Design the left one of two blades that straddle a pole's 4 mm copper tongues and share 630 A equally, 15,000 a year, for indoor use with greased contacts. Measured from the hinge axis, an M6 bolt passes through the lower tongue at 0, where a 25 mm dished washer presses the blade's outer face with 650 N; the upper tongue, entered from its bevelled front edge, starts 70 mm up, and two spring clips with 3 mm wire tips press there with 110 N each, at 78 and 93 mm on the centre line. The blade must slide sideways on three 5 mm pins, a stop pin at 20 mm on the centre line and two drive pins 10 mm forward of it at 37.5 and 52.5 mm, of which the upper can push edgewise with 2.2 kN.

Half of 630 A flows through each blade, past the pin holes. A section of 40 × 3 mm leaves 3 × (40 − 5.1) = 105 mm² there, or 3.0 A/mm². The upper drive pin bears with 2,200 N / (5 × 3 mm) = 147 MPa, which would dent soft copper, so I use hard ETP strip.

A flat blade would touch the tongues wherever it happened to be high. I emboss a ring round the hinge hole and two small spots under the clips, all 0.5 mm high, so that the forces act at known places. Their rims are rounded to 1.5 mm, which lets the spots ride up the tongue's bevel. The pits behind the spots have 3.5 mm floors and seat the clips' tips.

The pin holes are 5.1 mm, so the blade can move sideways and settle on the tongue. It ends 7 mm beyond the upper spot and 15 mm below the hinge, where it still carries the whole washer. Piercing, embossing and blanking follow each other in one die, and tumbling takes off the burrs.

CAD program (CadQuery, mm):

```python
"""Left blade."""

import cadquery as cq

PIVOT_HOLE = 6.2
BLADE_L, BLADE_W, BLADE_T, BLADE_TAIL, BLADE_CUT, BLADE_R = 115, 40, 3, 15, 10, 3
EMBOSS, RING_D, SPOT_D, SPOT_R = 0.5, 20, 3.5, 1.5  # raised contact faces with rounded rims
SPOTS = (78, 93)
PIN_HOLE = 5.1
PINS = [(10, 37.5), (10, 52.5)]
STOP_PIN_AT = 20  # stop pin, loose in both blades


def mirrored(*half):
    return [*half, *[(-x, y) for x, y in reversed(half)]]


BLADE = mirrored((BLADE_W / 2 - BLADE_CUT, -BLADE_TAIL), (BLADE_W / 2, BLADE_CUT - BLADE_TAIL),
                 (BLADE_W / 2, BLADE_L - BLADE_TAIL))

hand = -1

blade = cq.Workplane("XY").polyline(BLADE).close().extrude(BLADE_T).edges("|Z").fillet(BLADE_R)
for y, d in ((0, RING_D), *[(y, SPOT_D) for y in SPOTS]):
    cone = cq.Workplane(obj=cq.Solid.makeCone(d / 2 + EMBOSS, d / 2, EMBOSS))
    blade = blade.union(cone.translate((0, y, BLADE_T))).cut(cone.translate((0, y, 0)))
blade = blade.edges(">Z").fillet(SPOT_R)

result = (
    blade.copyWorkplane(cq.Workplane("XY", origin=(0, 0, BLADE_T + EMBOSS)))
    .pushPoints([(0, 0)])
    .hole(PIVOT_HOLE)
    .pushPoints([(0, STOP_PIN_AT), *[(hand * x, y) for x, y in PINS]])
    .hole(PIN_HOLE)
)
```
